An outrigger leg ends in a knee, where its removable lower half, the shin, is attached. This part closes the leg's end and is the face that the shin is fixed to. The leg is a closed box of 6 mm plate, 156 mm wide outside and 144 mm inside, and its end is 281 mm long; nobody can reach inside. The shin has a 12 mm flange with six 13.5 mm holes, 55, 140 and 225 mm from the knee's top edge and 58 mm to either side of the middle. A foot load of 15 kN acts on the shin 471 mm below that edge and puts about 2.4 kN m on the joint. Crews take the shins off for road transport, so the joint is opened often, outdoors. The yearly number is 48.

Since no nut can be held inside the box, the threads have to be in this part. It is a 12 mm S355 plate, laser-cut, with six M12 holes tapped through to match the shin. The thickness gives one diameter of thread.

The screws are lightly loaded. If the joint levers about its top edge, the lowest pair takes most, and 2.4 kN m comes to about 3.7 kN on each of those two. Frequent opening matters more than strength, and six ordinary screws are quick to undo.

The plate is 164 mm wide and 287 mm long. That leaves a ledge of 4 mm beside each wall of the leg and 6 mm at the bottom, where a fillet weld can sit without standing proud of the joint face. The upper corners are rounded to 20 mm and the lower ones to 6.

The model, in CadQuery:

```python
"""Knee flange."""

import cadquery as cq


def grid(xs, ys):
    return [(x, y) for x in xs for y in ys]


def both(y):
    return y, -y


KNEE_HEIGHT = 281
KNEE_T = 12
KNEE_WIDTH = 164
KNEE_BOLTS = grid((55, 140, 225), both(58))


result = (
    cq.Workplane("XY")
    .box(KNEE_HEIGHT + 6, KNEE_WIDTH, KNEE_T, centered=(False, True, True))
    .edges("|Z and <X")
    .fillet(20)
    .edges("|Z and >X")
    .fillet(6)
    .faces(">Z")
    .workplane(origin=(0, 0, 0))
    .pushPoints(KNEE_BOLTS)
    .hole(12)
)
```
